One pin per craft, 60,000 a year, holds a small plastic battery door to its shell. The owner swings the door at every charge.

Measure from the outer face of the first ear. The door's two ears lie at 0 to 1.2 mm and 30.8 to 32 mm, with 1.0 mm holes held to ±0.03 mm. Between them the shell has knuckles at 3 to 6 mm and 26 to 29 mm, with 1.2 mm holes.

The pin is pushed in from one side at the end of assembly, through all four holes. After that it must stay put without glue and turn with the door. Nothing should stand out at the far side. The door pulls on it with about 1 N. Hands and damp rooms must not make it rust.

Stainless steel 304 wire resists rust, and a headed pin is a natural job for cold heading: cut, upset the head in one blow, roll the knurl.

The plain length is 0.95 mm across. It passes the far ear even at that hole's smallest, 0.97 mm, and runs loose in the shell's 1.2 mm knuckles, so the door turns easily.

Only the first 1.2 mm under the head is knurled, to 1.06 mm over the crests. That matches the first ear's thickness. Held to -0.01/+0.04 mm, the knurl is at least 0.02 mm tight in the largest hole, and it never has to pass through a knuckle. A short taper leads into it.

The head is 1.7 mm across and 0.4 mm thick, and stops the pin at the ear's face. Under the head the pin is 32 mm long, so it ends flush with the far ear. A 0.2 mm chamfer at the tip helps it find the holes.

CAD program (CadQuery, mm):

```python
"""Hinge pin. Knurled under its head, where it grips one ear of the door."""

import cadquery as cq

LEAD = 0.3                      # lead-in chamfers
EAR_X = 14.8
EAR_T = 1.2
PIN_D = 0.95
PIN_KNURL_D = 1.06
PIN_HEAD = (1.7, 0.4)


def turned(profile, x=0, y=0):
    """A solid of revolution about an upright axis, from (radius, z) corners."""
    body = cq.Workplane("XZ").polyline(profile).close().revolve(360, (0, 0), (0, 1))
    return body.translate((x, y, 0))


def pin_profile():
    r, grip, head, long = PIN_D / 2, PIN_KNURL_D / 2, PIN_HEAD[0] / 2, 2 * (EAR_X + EAR_T)
    return [(0, -PIN_HEAD[1]), (head, -PIN_HEAD[1]), (head, 0), (grip, 0), (grip, EAR_T), (r, EAR_T + LEAD), (r, long - 0.2), (r - 0.2, long), (0, long)]


result = turned(pin_profile())
```
